A joystick's travel has to end at 7.5 degrees of tilt, straight and sideways, with corners that guide the hand into the diagonals. The pivot's centre is the datum: four microswitches present their flat undersides 23.9 mm below it, and the shaft carries a neck of 10.4 mm diameter at 26.4 mm below, widening upward by 0.6 degrees a side. In plan, the switches have 3.1 mm holes, open for 4.9 mm, at (13.8, -20.2) mm and its quarter turns, and others at (24.1, 2) mm and its quarter turns that lead up to 2.4 mm pilot bores in the lever's body. The switches must be kept up in place, the neck can strike with 233 N, and 3,000 are needed a year.

Repeated knocks call for a tough plastic, so this is a polycarbonate moulding: a disc 58 mm across and 2.5 mm thick that covers all eight holes and clamps the switches.

The opening is a square. Its width at the lower face follows from the tilt: 2 x (5.2 / cos 7.5° + 26.4 x tan 7.5°) = 17.4 mm. The sides slope by 6.9 degrees, which with the neck's own 0.6 makes 7.5, so the neck lies flat on the full thickness instead of hitting an edge. The corner radius, 4.2 mm, is smaller than the neck's, so on a diagonal the neck rests on two sides at once.

Four 3 mm pegs, 4 mm tall, enter the switches and centre the opening on them. If they alone took the blow, the shear would be 233 / (4 x 7.1 mm²) = 8 MPa. Four 3.4 mm holes pass 2.9 mm tapping screws into the body.

CAD program (CadQuery, mm):

```python
"""Gate, the way up it is used: z = 0 is its lower face, 26.4 mm below the pivot's centre."""

from math import cos, radians, tan
import cadquery as cq

M3_CLEAR = 3.4
DRAFT = 0.6
TILT = 7.5
ACTUATOR_R = 7.4
NECK_R = 5.2
GATE_D = 58
GATE_T = 2.5
PEG_D = 3
BOARD_T = 1.6
SWITCH_BOARD_Z = -12
MICRO = (15.9, 27.8, 10.3)
MICRO_GAP = 0.8
MICRO_NOSE = 2.8
MICRO_HOLES = [(2.8, 20.2), (13.1, -2)]
MICRO_AT = [
    cq.Location((0, 0, 0), (0, 0, 1), 90 * k)
    * cq.Location((ACTUATOR_R + MICRO_GAP + MICRO_NOSE, 0, 0))
    for k in range(4)
]
GATE_Z = SWITCH_BOARD_Z - BOARD_T - MICRO[2] - GATE_T
GATE_OPENING = 2 * (NECK_R / cos(radians(TILT)) - GATE_Z * tan(radians(TILT)))


def on_switches(points):
    """Points of one microswitch, for all four, as seen from below (y reversed)."""
    return [(at * cq.Location((x, y, 0))).toTuple()[0][:2] for at in MICRO_AT for x, y in points]


PEGS, GATE_SCREWS = ([(x, -y) for x, y in on_switches([hole])] for hole in MICRO_HOLES)

plate = (
    cq.Workplane("XY")
    .circle(GATE_D / 2)
    .pushPoints(GATE_SCREWS)
    .circle(M3_CLEAR / 2)
    .extrude(GATE_T)
)

opening = (
    cq.Workplane("XY")
    .placeSketch(cq.Sketch().rect(GATE_OPENING, GATE_OPENING).vertices().fillet(NECK_R - 1))
    .extrude(GATE_T, taper=TILT - DRAFT)
)

# pegs centre it on the switches
peg = cq.Solid.makeCone(PEG_D / 2, PEG_D / 2 - 0.05, 4)
pegs = (
    cq.Workplane("XY", origin=(0, 0, GATE_T))
    .pushPoints(PEGS)
    .eachpoint(lambda loc: peg.moved(loc), useLocalCoordinates=True)
)

result = plate.cut(opening).union(pegs)
```
